Inside a robot's wrist, torque must pass from a spur wheel at the rear to a mitre gear at the front, round a 15 mm shaft that turns at another speed. From the front end, the mitre (34 mm bore) sits at 0 to 28 mm, two 6007 bearings (35 x 62 x 14) at 28 to 42 and 180 to 194, and the wheel (30 mm bore) at 309 to 335, held by a circlip. From 222 to 308 mm everything runs inside a 36 mm bore. Two needle bearings for the inner shaft, 21 mm outside and 12 wide, begin at 0 and 52 mm. Both gears have keys 8 mm wide and 25 long that sit 4 mm deep. The peak is 60 Nm at 2,300 rpm, with about 550 N of thrust toward the rear bearing. Build rate: 400 a year.

Two bores and a fixed set of neighbours leave little wall, so I choose 42CrMo4, turned from thick-walled tube and ground on its seats.

A 42 mm collar fills the space between the ball bearings. The mitre pushes on the front inner ring, the collar carries that thrust to the rear one, and no extra spacer is needed. Outward from the collar the diameters fall to both ends, so bearings and gears slide on from their own side. In the 36 mm bore the shaft is 33 mm, with 1.5 mm clear all round.

The bore is 20.98 mm for 64 mm, to grip the needle bearings, then 17 mm, 1 mm clear of the inner shaft. Under both key slots 2.5 mm of wall remains. The rear key is the harder loaded: 60 / 0.015 = 4,000 N on 3 x 17 mm, or 78 MPa. Both gears therefore sit tight, 0.02 mm over their bores.

The part in OpenSCAD (millimetres):

```openscad
/* Hollow shaft along z. Its front end lies at z = 40, so each z is 40 more than the distance from that end. */

$fn = 96;

SPIGOT = 5;  // how deep the pilots go
PRESS = 0.02;
BEARING_FIT = 0.01;
KEY = [8, 7, 4, 25];  // width, height, depth in the shaft, length
CIRCLIP = [1.5, 28.6];  // DIN 471 for a 30 shaft: thickness, groove
BEARING = [35, 62, 14];  // 6007
SHIM = 1;  // DIN 988, behind an outer ring; chosen to set a mitre's mesh
A4_NECK = 240;
GEAR_WIDTH = 20;
WHEEL_AT = 355;
NECK_BEARINGS = [68, A4_NECK - SPIGOT - SHIM - BEARING[2]];
MITRE_BORE = 34;
MITRE_SEAT = 40;
WHEEL_HUB = 6;
WHEEL_BORE = 30;  // every keyed gear of the wrist is tight on its seat, and is warmed to go on
wheel_end = WHEEL_AT + GEAR_WIDTH;

NEEDLE = [21, 12];  // HK1512: outside diameter, length
NEEDLE_AT = MITRE_SEAT + 52;
hollow_rear = wheel_end + 4;
HOLLOW_BORE = 17;
neck_ends = [for (z = NECK_BEARINGS) z + BEARING[2]];
big_mitre_key = (MITRE_SEAT + NECK_BEARINGS[0]) / 2;
wheel_key = (wheel_end + WHEEL_AT - WHEEL_HUB) / 2;

// Radii of the seats and of the bore
mitre_r = (MITRE_BORE + PRESS) / 2;
bearing_r = (BEARING[0] + BEARING_FIT) / 2;
collar_r = 42 / 2;
neck_r = 33 / 2;
wheel_r = (WHEEL_BORE + PRESS) / 2;
needle_r = (NEEDLE[0] - PRESS) / 2;
bore_r = HOLLOW_BORE / 2;

edge = 0.4;  // lead-ins outside
bore_edge = 0.5;  // lead-ins in the bore

// Half the section, to revolve.
module section() {
    bearing_end = neck_ends[1] + 1;
    neck_end = WHEEL_AT - WHEEL_HUB;
    needle_end = NEEDLE_AT + NEEDLE[1];

    difference() {
        polygon([
            // outside, z rising
            [mitre_r - edge, MITRE_SEAT],
            [mitre_r, MITRE_SEAT + edge],
            [mitre_r, NECK_BEARINGS[0]],
            [bearing_r, NECK_BEARINGS[0]],
            [bearing_r, neck_ends[0]],
            [collar_r - edge, neck_ends[0]],
            [collar_r, neck_ends[0] + edge],
            [collar_r, NECK_BEARINGS[1] - edge],
            [collar_r - edge, NECK_BEARINGS[1]],
            [bearing_r, NECK_BEARINGS[1]],
            [bearing_r, bearing_end - edge],
            [bearing_r - edge, bearing_end],
            [neck_r, bearing_end],
            [neck_r, neck_end - edge],
            [neck_r - edge, neck_end],
            [wheel_r, neck_end],
            [wheel_r, hollow_rear - edge],
            [wheel_r - edge, hollow_rear],
            // bore, z falling
            [bore_r + bore_edge, hollow_rear],
            [bore_r, hollow_rear - bore_edge],
            [bore_r, needle_end + bore_edge],
            [bore_r + bore_edge, needle_end],
            [needle_r, needle_end],
            [needle_r, MITRE_SEAT + bore_edge],
            [needle_r + bore_edge, MITRE_SEAT]
        ]);

        // The groove of a DIN 471 circlip that bears on the wheel's rear face
        translate([CIRCLIP[1] / 2, wheel_end])
            square([CIRCLIP[1] / 2, CIRCLIP[0] + 0.1]);
    }
}

// A parallel key, or its slot, on the +x side of a shaft of diameter d.
module key_body(d, middle) {
    translate([d / 2 - KEY[2], 0, middle])
        rotate([0, 90, 0])
            linear_extrude(KEY[1])
                hull()
                    for (side = [-1, 1])
                        translate([side * (KEY[3] - KEY[0]) / 2, 0])
                            circle(d = KEY[0]);
}

difference() {
    rotate_extrude() section();
    key_body(MITRE_BORE, big_mitre_key);
    key_body(WHEEL_BORE, wheel_key);
}
```
